A pool-cleaning robot needs a strip that loosens dirt beside each suction inlet, an opening 93 mm long. The strip hangs under a flat tray floor, 2.5 mm thick, whose underside is 10 mm above the pool floor. Four holes of 3.1 mm lie on its centre line at 18 and 42 mm to each side of the middle; above each there is room for a radius of 4 mm and a height of 10 mm. The inlet's edge is 11 mm to one side of that line.

The robot moves both ways at up to 18 m/min with only 3 N of thrust, and must cross raised tile edges. The water is chlorinated. 100,000 are needed a year.

With 3 N of thrust, the strip must fold rather than catch. It is moulded in TPE as one piece: a bar 100 mm long, 6 mm wide and 2 mm thick under the tray, a blade, and four studs.

The blade is about 0.8 mm thick and ends 1 mm above the pool floor, so on a flat floor it does not drag. Four slits, 1.2 mm wide, divide it into five fingers. For a modulus of 10 MPa, a finger 19 mm wide and 6 mm long has a stiffness of 3 x 10 x 0.8 / 6³ = 0.11 N/mm, so a tile edge met at an angle bends one finger after another.

The 3 mm studs have barbs 4.4 mm across. They squeeze through the 3.1 mm holes and spread above the floor, so no screws are needed. The studs' tapered ends lead them in, but a taper that ran out to a 1.6 mm tip would jam 1.6 mm deep in the 2.5 mm floor: nothing would stand out above to pull by, and a soft stud that is pushed swells and sticks in its hole. So each stud has a tail, 2.5 mm thick and 6 mm long, that grows out of the taper where this is 2.5 mm thick too; on a 1.6 mm tip it would have a weak neck. The tail gives 4 mm to grip and ends 8.5 mm above the floor, within the 10 mm of room. Blade and studs lie on one centre plane, where the mould parts.

CAD program (build123d, mm):

```python
"""Scraper. A thin, slit blade on a bar, whose barbed studs are pulled through the tray's floor; its fingers fold over the edge of a tile"""

from build123d import *

WALL = 2.5
TRAY_Z = 10
INLET_L = 100
SCRAPER_STUDS = (-42, -18, 18, 42)
STUD_D = 3
TAIL_D, TAIL_L = 2.5, 6  # passes the hole freely, and stands out above the floor before the taper jams
BLADE_T, BLADE_Z, BLADE_FINGERS, BLADE_SLIT = 0.8, 1, 5, 1.2


def turned(*runs, x=0.0):
    """A solid of revolution about the upright at x. A run is a point (r, z), or the three points of an arc."""
    points, edges = [[Vector(x - r, 0, z) for r, z in (run if isinstance(run[0], tuple) else [run])] for run in runs], []
    for run, following in zip(points, points[1:] + points[:1]):
        if len(run) == 3:
            edges.append(Edge.make_three_point_arc(*run))
        if (run[-1] - following[0]).length > 1e-6:
            edges.append(Edge.make_line(run[-1], following[0]))
    return Solid.revolve(Face(Wire(edges)), 360, Axis((x, 0, 0), (0, 0, 1)))


FLOOR_Z = TRAY_Z + WALL


def barbed_stud():
    """A stud with its barb, its taper and the tail that it is pulled by."""
    tail_z = FLOOR_Z + 2.5
    return turned((0, TRAY_Z), (STUD_D / 2, TRAY_Z), (STUD_D / 2, FLOOR_Z), (STUD_D / 2 + 0.7, FLOOR_Z), (STUD_D / 2 + 0.7, FLOOR_Z + 0.5),
                  (TAIL_D / 2, tail_z), (TAIL_D / 2, tail_z + TAIL_L), (0, tail_z + TAIL_L))


root = TRAY_Z - 2
half = [(BLADE_T / 2 - 0.05, BLADE_Z), (BLADE_T / 2 + 0.05, root - 0.5), (BLADE_T, root), (3, root + 0.1), (3, TRAY_Z)]
with BuildPart() as scraper:
    with BuildSketch(Plane.XZ):
        Polygon(*half, *[(-x, z) for x, z in half[::-1]], align=None)
    extrude(amount=INLET_L / 2, both=True)
    with GridLocations(0, INLET_L / BLADE_FINGERS, 1, BLADE_FINGERS - 1):
        Box(2 * BLADE_T, BLADE_SLIT, root - 1, align=(Align.CENTER, Align.CENTER, Align.MIN), mode=Mode.SUBTRACT)
    with Locations(*[(0, y) for y in SCRAPER_STUDS]):
        add(barbed_stud())

result = scraper.part
```
